A cell sorting chip needs a roof over its 0.1 mm silicon channel layer. The roof also works as two pump membranes. Datum: chip centre, x along the flow, seen from outside.

- Outline flush with the silicon: 37 x 18.5 mm, corner at +x, -y cut off by 2 mm.
- Round chambers, 1.9 mm across, at (0, ±1.115). Over each, a flat 0.8 mm tip presses the roof in by up to 1.1 µm, very many times; the roof must spring back unaided. Liquid at 2 bar.
- Seals, 3 mm outside and 1.8 mm bore, 3 N each, at x = ±8.3, ±12, ±15.7 on y = 0; liquid passes through to 1.4 mm openings in the silicon.
- Sheath channels 0.45 mm wide end at (-2.7, ±1.25). Their liquid must cross above the silicon into the main channel on y = 0.
- 2 mm pins at (±12, ±6.9), 0.06 mm shift at most.
- Bleach, ethanol, 121 °C; no glue.
- Yearly need: 500.

Thickness is the main choice, because the tips impose a travel and stress then grows with thickness. At 0.13 mm, a clamped plate under the tip's rim carries 23 MPa per newton. I estimate 1.5 N for 1.1 µm, so 35 MPa, against 45 allowed on polished glass. At 0.2 mm little or nothing of that margin would be left. Liquid at 2 bar adds little: 0.75 x 0.2 x (0.95/0.13)² = 8 MPa.

Borosilicate 3.3 springs back by itself, stands the cleaning and bonds anodically to silicon. A loose pane this thin would be hard to handle, so it is bonded at 0.4 mm, then lapped and polished. The membranes must stay free of scratches, and their fatigue life is still to be tested.

A diamond wheel plunged at x = -2.7 leaves a groove 0.05 mm deep that runs out over the sheath channels. Six 1.4 mm ports match the silicon and lie inside the seal bores. Four 2.1 mm holes clear the pins.

The part in CadQuery (millimetres):

```python
"""Cover. It is bonded 0.4 thick, and lapped down on the chip."""

import cadquery as cq

LENGTH, WIDTH = 37, 18.5
KEY = 2  # one corner at the outlet end is cut off, and tells the right way round in the holder
COVER_T = 0.13  # over the chambers it is the pumps' membrane
FIX_D, FIX_X, FIX_Y = 2.1, 24, 13.8
PORT_D, PORT_FIRST, PORT_PITCH = 1.4, 8.3, 3.7
WASTE_X, COLLECT_X, VENT_X = (PORT_FIRST + k * PORT_PITCH for k in range(3))
SAMPLE_X, SIDE_SHEATH_X, DEPTH_SHEATH_X = -WASTE_X, -COLLECT_X, -VENT_X
PORTS = [(x, 0) for x in (DEPTH_SHEATH_X, SIDE_SHEATH_X, SAMPLE_X, WASTE_X, COLLECT_X, VENT_X)]
OUTER_LOOP = (-14.6, -2.7, 6.1)
GROOVE_X = OUTER_LOOP[1]
GROOVE_R, GROOVE_DEPTH = 0.5, 0.05  # round in section, about as wide as the sheath channels
WHEEL_R = 75


def outline(side=-1):
    """The chip's corners; the cut one lies on that side of the centreline."""
    x, y = LENGTH / 2, side * WIDTH / 2
    return [(-x, -y), (x, -y), (x, y - side * KEY), (x - KEY, y), (-x, y)]


def pane(thickness, corners):
    """A glass layer with its sheath groove, the bonded face on z = 0."""
    wheel = (
        cq.Workplane("XZ", origin=(GROOVE_X, 0, GROOVE_DEPTH - WHEEL_R))
        .moveTo(0, GROOVE_R - WHEEL_R)
        .circle(GROOVE_R)
        .revolve(360, (0, 0), (1, 0))
    )
    return cq.Workplane("XY").polyline(corners).close().extrude(thickness).cut(wheel)


cover = (
    pane(COVER_T, outline())
    .faces(">Z")
    .workplane(origin=(0, 0, 0))
    .rarray(FIX_X, FIX_Y, 2, 2)
    .hole(FIX_D)
    .faces(">Z")
    .workplane(origin=(0, 0, 0))
    .pushPoints(PORTS)
    .hole(PORT_D)
)

result = cover
```
